The pumping chamber of a 20 m³/h oil-lubricated vane vacuum pump. Datum: rotor axis and front face; X toward the oil box, Y up, Z back.

- Chamber: bore 80 mm, centre Y −5.5, Z 0 to 60. The rotor nearly touches it at the top; cells grow down the −X side and shrink up the +X side. Three laminate vanes rub at 12 m/s.
- End plates: M6 screws 53 mm from the bore's centre at 40, 90, 180, 245 and 320°, the first ending in this part; 5 mm dowels at 78 and 258°; O-rings 86 x 2 mm; oil way at Y −57. The back one, the bearing plate, has four more M6 screws, put in from the front past this part, 67 mm from the rotor axis at 45, 135, 225 and 338°; their heads are 10 mm across.
- Oil box: face X 74; M6 at Y −57 and 53, Z 7.5 and 52.5; gas port Y 18.5, Z 30; oil feed from a 19 mm O-ring recess at Y −52, Z 30; oil return to the chamber at Y 0, Z 53, through an M5 restrictor 10 mm long in this part.
- Inlet cover: face 60 mm from the bore's centre, at 135°; M6 at ±22 mm along Z and ±32 mm across. Behind it a valve disc 26 mm across, on a 2.9 mm stem, opens inward.
- Outlet reed: 34 x 25 mm, two M4 screws 11 mm apart.
- Gas ballast valve: M6, 7 mm of thread, screwed in from above at X 36, Z 53; head 10 mm across.
- Fan air flows along Z. Oil at 85 °C.
- 1,500 a year.

Grey iron suits the rubbing vanes and keeps its size, and sand casting gives fins and flanges in one piece. I relieve it, bore and hone the chamber, and grind the ends.

The barrel wall is 12.5 mm, with lugs round the screws and dowels. Six side fins and three top ones, 5 mm thick so that the iron fills them, run along the air's path.

Two 12 mm holes lead from a 36 mm valve room into the bore. A groove between them, 14 mm wide and up to 5 mm deep, runs from 119 to 205° round the bore, so a cell stays open to the inlet until it is nearly largest. A 3 mm hole guides the valve's stem.

Two 9 mm outlets end 13° before the rotor's closest approach. They open on a flat sunk 22 mm into the oil box face, where the reed has room to lift. Flats milled behind the flange seat the oil box's screws.

The model, in build123d:

```python
"""Cylinder."""

from collections import namedtuple
from math import cos, radians, sin, sqrt
from build123d import *

Holes = namedtuple("Holes", "plane places d depth pitch lead", defaults=[0, 0])
G14, G12, G34 = (13.157, 1.337), (20.955, 1.814), (26.441, 1.814)  # ISO 228 pipe threads: diameter, pitch
TAP_DRILLS = {G14: 11.8, G12: 19, G34: 24.5}


def polar(r, angle, centre=(0, 0)):
    return centre[0] + r * cos(radians(angle)), centre[1] + r * sin(radians(angle))


def corners(dx, dy, centre=(0, 0)):
    return [(centre[0] + i * dx / 2, centre[1] + j * dy / 2) for i, j in ((-1, -1), (1, -1), (1, 1), (-1, 1))]


DRAFT, STOCK = 1, 2  # of the sand castings
M6_CLEAR = 6.6
M6_SINK_D = 11
BORE_D, LENGTH, OFFSET = 80, 60, 5.5
CENTRE = (0, -OFFSET)
BARREL_R, LUG_R, BOLT_R = 52.5, 7.5, 53
BOLTS = [polar(BOLT_R, a, CENTRE) for a in (40, 90, 180, 245, 320)]
SHORT_BOLT, *TIE_BOLTS = BOLTS  # the first stops short of the outlets, the others run on into the bearing plate
DOWELS = [polar(BOLT_R, a, CENTRE) for a in (78, 258)]
DOWEL_D = 5
DOWEL_IN = 9
GALLERY = (0, -57)  # the oil way under the bore
FIN_R, FIN_L, FIN_ANGLES = 68, 54, (180, 191, 202, 213, 230, 243)  # a screw of the bearing plate passes in the wide gap
FIN_T, FIN_EDGE = 5, 2.2  # thick enough for grey iron to fill
TOP_FINS, TOP_FIN_Y, TOP_FIN_L = (12, 25, 38), 58, 34  # they lie between the flange's screws
NECK_Y = (-37, 41)
FLANGE_X, FLANGE_T, FLANGE_Y = 74, 12.5, (-66, 61)
FLANGE_GRIP, FLANGE_SEAT, FLANGE_SEAT_DEPTH = 10.5, (12, 10), 14  # flats milled for the heads of its screws
FLANGE = Plane.YZ.offset(FLANGE_X)
FLANGE_BOLTS = corners(110, 45, (-2, LENGTH / 2))
FLANGE_SEATS = [(FLANGE_X - FLANGE_GRIP - FLANGE_SEAT[1] / 2, y) for y, _ in FLANGE_BOLTS[:2]]
PAD_H, PAD_W, PAD_SLANT = 60, 78, 45
PAD = Plane((*polar(PAD_H, 90 + PAD_SLANT, CENTRE), LENGTH / 2), x_dir=(0, 0, 1), z_dir=(*polar(1, 90 + PAD_SLANT), 0))
PAD_BOLTS = corners(44, 64)
REED_X, REED_ROOM, REED_ROOM_AT, REED_ROOM_R = 52, (36, 26), (18.5, LENGTH / 2), 6.5
REED_Y, PORT_Y, PORT_PITCH = 6, 29, 11  # the outlets end 13 degrees before the rotor's closest approach
REED_SEAT = Plane.YZ.offset(REED_X)
CHANNEL_D, CHANNEL_W, CHANNEL_AT = 63, 14, polar(13.5, 162, CENTRE)  # keeps a cell open to the inlet until it is largest
RETURN_AT, FEED_AT, BALLAST_AT = (0, 53), (-55.5, LENGTH / 2), (36, 53)
CYLINDER_BORE = Holes(Plane.XY, [CENTRE], BORE_D, LENGTH)
CYLINDER_BOLTS = Holes(Plane.XY, TIE_BOLTS, M6_CLEAR, LENGTH)
CYLINDER_TAP = Holes(Plane.XY, [SHORT_BOLT], 6, 11.5, 1)
CYLINDER_DOWELS = [Holes(Plane.XY.offset(z), DOWELS, DOWEL_D, way * (DOWEL_IN + 2)) for z, way in ((0, 1), (LENGTH, -1))]
CYLINDER_GALLERY = Holes(Plane.XY, [GALLERY], 4, LENGTH)
FLANGE_HOLES = Holes(FLANGE, FLANGE_BOLTS, M6_CLEAR, -FLANGE_T - 1)
OUTLETS = Holes(REED_SEAT, [(PORT_Y, (LENGTH + s * PORT_PITCH) / 2) for s in (-1, 1)], 9, -44)
REED_TAPS = Holes(REED_SEAT, [(REED_Y, (LENGTH + s * PORT_PITCH) / 2) for s in (-1, 1)], 4, -7.5, 0.7)
OIL_FEED = Holes(FLANGE, [FEED_AT], 8, -FLANGE_X - 3)
OIL_RETURN = Holes(FLANGE, [RETURN_AT], 4.2, -37)
RETURN_TAP = Holes(FLANGE, [RETURN_AT], 5, -12, 0.8)
BALLAST_TAP = Holes(Plane.XZ.offset(STOCK - NECK_Y[1]), [BALLAST_AT], 6, 9, 1)
BALLAST_SPOT = Holes(BALLAST_TAP.plane.offset(-STOCK), [BALLAST_AT], 11, STOCK)
BALLAST_WAY = Holes(BALLAST_TAP.plane, [BALLAST_AT], 5, 26)
PAD_TAPS = Holes(PAD, PAD_BOLTS, 6, -11, 1)
VALVE_ROOM = Holes(PAD, [(0, 0)], 36, -7)
VALVE_GUIDE = Holes(PAD.offset(VALVE_ROOM.depth), [(0, 0)], 3, -14)
INLETS = Holes(PAD.offset(VALVE_ROOM.depth), [(-11.5, 0), (11.5, 0)], 12, -16)
EARS = [polar(67, a) for a in (45, 135, 225, 338)]
SCREW_WAY = Holes(Plane.XY, EARS[3:], M6_SINK_D, LENGTH)  # through the cylinder's neck, beside the end cover


def tap_drill(holes):
    """The drilling under a thread: core size, two pitches deeper."""
    d = TAP_DRILLS.get((holes.d, holes.pitch), holes.d - holes.pitch)
    return Holes(holes.plane, holes.places, d, holes.depth * (1 + 2 * holes.pitch / abs(holes.depth)))


def mouths(frame, holes, above=0):
    """A place over each hole, with Z pointing out of it."""
    return [frame * holes.plane.location * Pos(*p) * Rot(X=180 * (holes.depth > 0)) * Pos(Z=above) for p in holes.places]


def drill(*sets):
    for holes in sets:
        with BuildSketch(holes.plane) as circles, Locations(*holes.places):
            Circle(holes.d / 2)
        extrude(circles.sketch, holes.depth, mode=Mode.SUBTRACT)
        if holes.pitch:
            drill(tap_drill(holes))
        if holes.lead:
            with Locations(*mouths(Pos(), holes, -holes.lead)):
                Cone(holes.d / 2 - holes.lead / sqrt(3), holes.d / 2 + holes.lead / sqrt(3), 2 * holes.lead, mode=Mode.SUBTRACT)


def span(xs, ys, r=0, mode=Mode.ADD):
    """A rectangle by its limits."""
    with Locations((sum(xs) / 2, sum(ys) / 2)):
        size = xs[1] - xs[0], ys[1] - ys[0]
        RectangleRounded(*size, r, mode=mode) if r else Rectangle(*size, mode=mode)


def blend(sketch, r):
    """Fillets every inside corner of a sketch."""
    offset(offset(sketch.sketch, r, mode=Mode.PRIVATE), -r)


def cylinder_casting():
    middle = Plane.XY.offset(LENGTH / 2)
    with BuildPart() as part:
        with BuildSketch(middle) as barrel:
            with Locations(CENTRE):
                Circle(BARREL_R)
                with PolarLocations(0, 1, 90 + PAD_SLANT):
                    span((0, PAD_H + STOCK), (-PAD_W / 2, PAD_W / 2))
            with Locations(*BOLTS, *DOWELS, GALLERY):
                Circle(LUG_R)
            with Locations(polar(BOLT_R, sum(FIN_ANGLES[:2]) / 2 + 1, CENTRE)):
                Circle(LUG_R - 2)
            span((0, FLANGE_X), NECK_Y)
            span((FLANGE_X - FLANGE_T, FLANGE_X + STOCK), FLANGE_Y)
            blend(barrel, 3)
        extrude(amount=LENGTH / 2 + STOCK, both=True, taper=DRAFT)
        with BuildSketch(middle) as fins:
            with Locations(CENTRE):
                Circle(BARREL_R - 0.3)
            with Locations(*[Pos(*CENTRE) * Rot(Z=angle) for angle in FIN_ANGLES]):
                span((0, FIN_R), (-FIN_T / 2, FIN_T / 2), FIN_EDGE)
            blend(fins, 2)
        extrude(amount=FIN_L / 2, both=True, taper=DRAFT)
        with BuildSketch(middle) as top_fins:
            span((0, REED_X), (0, NECK_Y[1] - 0.3))
            for x in TOP_FINS:
                span((x - FIN_T / 2, x + FIN_T / 2), (0, TOP_FIN_Y), FIN_EDGE)
            blend(top_fins, 2)
        extrude(amount=TOP_FIN_L / 2, both=True, taper=DRAFT)
        with BuildSketch(middle):  # web round the oil feed
            span((0, FLANGE_X), (GALLERY[1] - 8, NECK_Y[0] + 4))
        extrude(amount=8, both=True, taper=DRAFT)
    return part.part


with BuildPart() as part:
    add(cylinder_casting())
    split(bisect_by=Plane.XY)
    for face in (Plane.XY.offset(LENGTH), FLANGE, PAD):
        split(bisect_by=face, keep=Keep.BOTTOM)
    with Locations((*CHANNEL_AT, LENGTH / 2)):
        Cylinder(CHANNEL_D / 2, CHANNEL_W, mode=Mode.SUBTRACT)
    with BuildSketch(REED_SEAT), Locations(REED_ROOM_AT):
        RectangleRounded(*REED_ROOM, REED_ROOM_R)
    extrude(amount=FLANGE_X - REED_X, mode=Mode.SUBTRACT)
    with BuildSketch(Plane.XY, Plane.XY.offset(LENGTH)), Locations(*FLANGE_SEATS):
        SlotCenterToCenter(*FLANGE_SEAT, rotation=90)
    extrude(amount=FLANGE_SEAT_DEPTH, both=True, mode=Mode.SUBTRACT)
    drill(CYLINDER_BORE, CYLINDER_BOLTS, CYLINDER_TAP, *CYLINDER_DOWELS, CYLINDER_GALLERY, SCREW_WAY)
    drill(FLANGE_HOLES, OUTLETS, REED_TAPS, OIL_FEED, OIL_RETURN, RETURN_TAP)
    drill(PAD_TAPS, VALVE_ROOM, VALVE_GUIDE, INLETS, BALLAST_SPOT, BALLAST_TAP, BALLAST_WAY)

result = part.part
```
